Job: connect the plastic blank of a server drive bay to the bare metal cage on all four sides, so that radio noise stays in while air passes. Datum: centre of the blank's front face; x rearward, y left, z up, in mm.

- Carrier block: back face at x 15, z ±11.7, its upper and lower back edges chamfered 0.8. The blank's front plate ends at x 3 and is 27 high.
- Barbs on the block's top and bottom: x 8 to 10.5, 1 wide, 0.6 high, at y -23, 11.3 and 37.3.
- Side walls: y 50 to 52 each side, joined at the rear, open above. Windows: z -7.2 to 10.2, from x 15 to 29.5 (right) and 26 (left).
- A latch moves ahead of x 15; above and below the block it stays right of y -45.
- Cage metal: z ±14 and y ±52.2 to 52.5.
- Contacts at most 6 apart along top and bottom; pressed for years.
- Air comes through the block left of y -1.
- Quantity: 500,000 a year.

Contacts that stay pressed for years call for spring metal, so this is one folded strip of 301 stainless, 0.15 mm thick. It is stamped in a progressive die, and a multi-slide closes the folds.

The panel lies on the block's back. Flanges run forward over the block, with openings that snap over the barbs, then fold back into two rows of 19 fingers at 5 mm pitch. The flanges start at y = -43, clear of the latch. Crests that ended there too would leave 9 mm without contacts, 3 more than the 6 allowed. So the crests and the joined tips run on to y = -48 behind the latch, from x = 15.2 rearward. This run has no spring of its own; the end finger and the joined tips carry it. Its front corner is cut off by 0.8 mm, so that it doesn't catch as the blank is pulled out; that leaves 4.8 mm. Crests stand at z = ±16 and are pressed in 2 mm. That gives about 660 MPa, against a yield of 965. The tips stay joined so that none snags.

Three fingers at each end reach out through the windows, 0.8 mm past the walls. The right ones, fitted last, bend in 2.8 mm to pass the wall. Slits free an 18 mm tongue for that, at about 440 MPa; 8 mm would yield.

Holes of 3 mm pass the air.

The model, in CadQuery:

```python
"""EMI shield."""

import math

import cadquery as cq

HEIGHT = 27
WINDOW_Z = 1.5
BLOCK_X = 15
BLOCK_H = 23.4
RIB, RIB_PITCH = 1.3, 13  # ribs and web behind the face
GRIP_Y = -23  # the rib that the thumb bears on
THUMB_W = 20
RIB_Y = [GRIP_Y, *(GRIP_Y + RIB + THUMB_W + RIB_PITCH * i for i in range(4))]
CATCH_X = 8
CATCH_Y = RIB_Y[::2]
STRIP, BEND_R = 0.15, 0.6
PANEL_W, PANEL_H = 98, 21.6
ROW_Y = (-43, PANEL_W / 2)
RUN_X, RUN_Y = 15.2, -48  # behind the latch, the crests and the joined tips run on to here
ROW_MID = sum(ROW_Y) / 2
ROW_LEGS = [
    ((BLOCK_H - PANEL_H) / 2 - BEND_R, 90, BEND_R),  # panel's margin
    (10.2, -90, BEND_R),  # flange, forward over the block
    (0.2, -77, BEND_R),  # open hem, in two strokes
    (11.4, -37, 2),  # rise to the crest
    (5.2, -35, BEND_R),  # fall to the strip that ties the tips
    (1.2, 0, 0),  # its edge, turned in from hands and from the bay's lip
]
SLITS, SLIT_PITCH, SLIT_W = 18, 5, 0.8
SLIT_X = (4.5, 19.6)
SLIT_Y = [ROW_MID + SLIT_PITCH * (i - (SLITS - 1) / 2) for i in range(SLITS)]
EYE_L, EYE_W, EYE_PLAY = 3.3, 2, 0.4  # openings for the barbs
END_LEGS = {  # the tips lie inside the guide faces
    -1: [(0.2, -57, 1.2), (3.9, -52, 2), (4, 0, 0)],
    1: [(1.4, -71, 1.2), (3.1, -55, 2), (1.8, 0, 0)],  # the short fingers start far out in their window, so that the bay's lip swings them in
}
END_W, END_PITCH, END_ROOT = 3.5, 6.2, 1.2
TIP_R = 0.8
END_Z = [WINDOW_Z + END_PITCH * i for i in (-1, 0, 1)]
COMB_Z = (END_Z[0] - END_W / 2, END_Z[-1] + END_W / 2)
TONGUE = {-1: 18, 1: 8}  # each end of the panel is a spring for its fingers; the right ones give a wall's thickness more as the shield is fitted
RELIEF_W = 1  # slits that free the tongues
RELIEF_Z = (COMB_Z[0] - RELIEF_W / 2, COMB_Z[1] + RELIEF_W / 2)
HOLE_D, HOLE_PITCH = 3, (4, 3.6)
HOLE_ROWS = [(-2, 1, 9), (-1, -37, 21), (0, -39, 22), (1, -37, 21), (2, 1, 9)]  # row, first place, count; the outer rows lie behind the vents only
HOLES = [(y + HOLE_PITCH[0] * i, HOLE_PITCH[1] * row) for row, y, count in HOLE_ROWS for i in range(count)]
OVER_FLANGE = BLOCK_H / 2 + 2 * STRIP


def span(u, v):
    """Corners of the rectangle over two ranges."""
    return [(u[0], v[0]), (u[1], v[0]), (u[1], v[1]), (u[0], v[1])]


def shift(point, distance, angle):
    """Point moved by a distance along a heading."""
    a = math.radians(angle)
    return (point[0] + distance * math.cos(a), point[1] + distance * math.sin(a))


def strip_outline(plane, start, legs):
    """Closed outline of the strip, from the panel's edge outward."""
    at, heading = (BLOCK_X + STRIP / 2, start), 90
    stations = [(at, heading)]
    for length, angle, radius in legs:
        at = shift(at, length, heading)
        stations.append((at, heading))
        if angle:
            turn = math.copysign(radius + STRIP / 2, angle)
            centre = shift(at, turn, heading + 90)
            for part in (angle / 2, angle):  # middle and end of the bend
                at = shift(centre, -turn, heading + part + 90)
                stations.append((at, heading + part))
            heading += angle

    left = [shift(p, STRIP / 2, h + 90) for p, h in stations]
    right = [shift(p, -STRIP / 2, h + 90) for p, h in stations]
    outline = plane.moveTo(*left.pop(0))
    for _, angle, _ in legs:
        outline = outline.lineTo(*left.pop(0))
        if angle:
            outline = outline.threePointArc(left.pop(0), left.pop(0))
    outline = outline.lineTo(*right.pop())
    for _, angle, _ in reversed(legs):
        if angle:
            outline = outline.threePointArc(right.pop(), right.pop())
        outline = outline.lineTo(*right.pop())
    return outline.close()


def round_tips(body):
    """Round the corners at the strip's free edge."""
    return body.edges().filter(lambda e: e.Length() < 2 * STRIP).edges(">X").fillet(TIP_R)


def make_row():
    """Upper flange, hem and row of fingers."""
    plane = cq.Workplane("XZ", origin=(0, ROW_Y[1], 0))
    row = round_tips(strip_outline(plane, PANEL_H / 2, ROW_LEGS).extrude(ROW_Y[1] - RUN_Y))
    # Room for the latch; the run's front corner is cut off, so that it doesn't catch
    room = (
        cq.Workplane("XY")
        .polyline([
            (0, ROW_Y[0]),
            (RUN_X, ROW_Y[0]),
            (RUN_X, RUN_Y + TIP_R),
            (RUN_X + 2 * TIP_R, RUN_Y - TIP_R),
            (0, RUN_Y - TIP_R),
        ])
        .close()
        .extrude(HEIGHT)
    )
    slits = (
        cq.Workplane("XY", origin=(0, 0, OVER_FLANGE))
        .pushPoints([(sum(SLIT_X) / 2, y) for y in SLIT_Y])
        .slot2D(SLIT_X[1] - SLIT_X[0], SLIT_W)
        .extrude(HEIGHT)
    )
    eyes = (
        cq.Workplane("XY", origin=(0, 0, BLOCK_H / 2))
        .pushPoints([(CATCH_X - EYE_PLAY + EYE_L / 2, y) for y in CATCH_Y])
        .box(EYE_L, EYE_W, BEND_R)
    )
    return row.cut(room).cut(slits).cut(eyes)


def make_end(legs):
    """Three end fingers on their common root, as they stand on the left."""
    finger = round_tips(strip_outline(cq.Workplane("XY"), PANEL_W / 2, legs).extrude(END_W / 2, both=True))
    end = strip_outline(
        cq.Workplane("XY", origin=(0, 0, WINDOW_Z)), PANEL_W / 2, [legs[0], (END_ROOT, 0, 0)]
    ).extrude(END_PITCH + END_W / 2, both=True)
    for z in END_Z:
        end = end.union(finger.translate((0, 0, z)))
    return end


panel = (
    cq.Workplane("YZ", origin=(BLOCK_X, 0, 0))
    .polyline(span(ROW_Y, (-PANEL_H / 2, PANEL_H / 2)))
    .close()
    .extrude(STRIP)
    .polyline(span((-PANEL_W / 2, ROW_Y[0]), (-PANEL_H / 2, COMB_Z[1])))
    .close()
    .extrude(STRIP)
)
for side, length in TONGUE.items():
    panel = (
        panel.pushPoints([(side * PANEL_W / 2, z) for z in RELIEF_Z])
        .slot2D(2 * length, RELIEF_W)
        .cutBlind(STRIP)
    )
panel = panel.pushPoints(HOLES).circle(HOLE_D / 2).cutBlind(STRIP)

row = make_row()
result = (
    panel.union(row)
    .union(row.mirror("XY"))
    .union(make_end(END_LEGS[1]))
    .union(make_end(END_LEGS[-1]).mirror("XZ"))
)
```
